On each side of a small boat a metal channel shields the rubber fender, and M5 bolts clamp the channel's two legs together through the rubber. The legs' inner faces are 41 mm apart with 40 mm of soft fender between them, each bolt pulls with up to 3 kN, and something must keep the legs from closing on the rubber. It lives in spray and brackish water, and 600 a year are wanted.

Without a hard stop, 3 kN would crush the fender and the bolt would never stay tight. A plain tube round the bolt is enough: 41 mm long, so it fills the gap between the legs and leaves the 40 mm of rubber unsqueezed.

The bore is 6 mm, which passes an M5 bolt freely. With an outside of 8 mm the wall is 1 mm and the section 22 mm², so the bolt's pull gives 3,000/22 = 136 MPa, about half the yield of 6061-T6. Half that wall would bring it close to yield.

It is sawn from stock tube and tumbled to take off the burrs that would cut the rubber. It needs no other feature: the bolt locates it, and a slightly tight hole in the fender holds it during assembly.

The part in FreeCAD (millimetres):

```python
"""Guard spacer. It stands in the fender between the guard's legs, and the bolt clamps through it"""

import FreeCAD as App
import Part
from FreeCAD import Vector

fender_high = 40
spacer_d = 8
spacer_wall = 1
spacer_long = fender_high + 1

outside = Part.makeCylinder(spacer_d / 2, spacer_long)
bore = Part.makeCylinder(spacer_d / 2 - spacer_wall, spacer_long)

result = outside.cut(bore)
Part.show(result)
```
